Design the mount for a worm gearmotor that lifts a drive unit by a crank. It stands upright on a horizontal steel plate of a welded frame.

Datum: the shaft's axis and the motor's mounting face. The frame plate's top is 37.15 mm below the axis, and a cover lies 37.6 mm above it. The motor has a 22 mm neck round its shaft and four M6 threads, 70 mm apart across and 44 mm in height, centred on the shaft. The crank turns in front of the mount and begins 5.8 mm from the mounting face.

The crank's roller presses down with up to 840 N, 36.5 mm in front of the mounting face. 200 a year, indoors.

The load hangs in front of the motor, so it tries to fold the mount forward. About the plate's middle that is 840 N x 34 mm = 29 N m.

The crank leaves 5.8 mm for thickness. I take 4.76 mm S235 plate, which keeps 1 mm clear. The weakest section runs through the two lower screw holes: 93 mm of metal, 352 mm³, so 81 MPa. S235 allows 235.

The outline widens from 94 mm at the top to 110 at the foot, for a longer weld where the bending goes into the frame. The top is 32 mm above the axis, which leaves 10 mm of metal above the upper screws' centres and over 5 mm under the cover. The neck gets a 22.4 mm hole and the screws 6.6 mm ones.

It is one flat laser-cut piece, welded along its foot and painted with the frame.

CAD program (FreeCAD, mm):

```python
"""Lift plate."""

import FreeCAD as App
import Part
from FreeCAD import Vector

T5 = 4.76
T6 = 6.35
CLEAR = {3: 3.4, 4: 4.5, 5: 5.5, 6: 6.6, 8: 9, 10: 11}  # clearance holes, ISO 273
BRIDGE_Z = 247
BRIDGE_TOP = BRIDGE_Z + T6
POST_TOP = 300
LIFT_THROW = 15
LIFT_DROP = 15
WORM_BOLTS = (70, 44)
FOLLOWER_D = 19
LIFT_CRANK_Z = POST_TOP - LIFT_DROP - FOLLOWER_D / 2 + LIFT_THROW
SIDES = (-1, 1)


def grid(w, h, x=0, y=0):
    return [(x + i * w / 2, y + j * h / 2) for i in SIDES for j in SIDES]


def drill(shape, d, points):
    """Through holes, square to the plane."""
    return shape.cut([Part.makeCylinder(d / 2, T5 + 2, Vector(x, y, -1)) for x, y in points])


def worm_seat(shape, at):
    shape = drill(shape, 22.4, [at])
    return drill(shape, CLEAR[6], grid(*WORM_BOLTS, *at))


bottom = BRIDGE_TOP - LIFT_CRANK_Z
points = [(55, bottom), (47, 32), (-47, 32), (-55, bottom), (55, bottom)]
profile = Part.Face(Part.makePolygon([Vector(x, y, 0) for x, y in points]))
plate = profile.extrude(Vector(0, 0, T5))

top_corners = [e for e in plate.Edges if e.BoundBox.ZLength > T5 / 2 and e.CenterOfMass.y > 0]
plate = plate.makeFillet(6, top_corners)

result = worm_seat(plate, (0, 0))
Part.show(result)
```
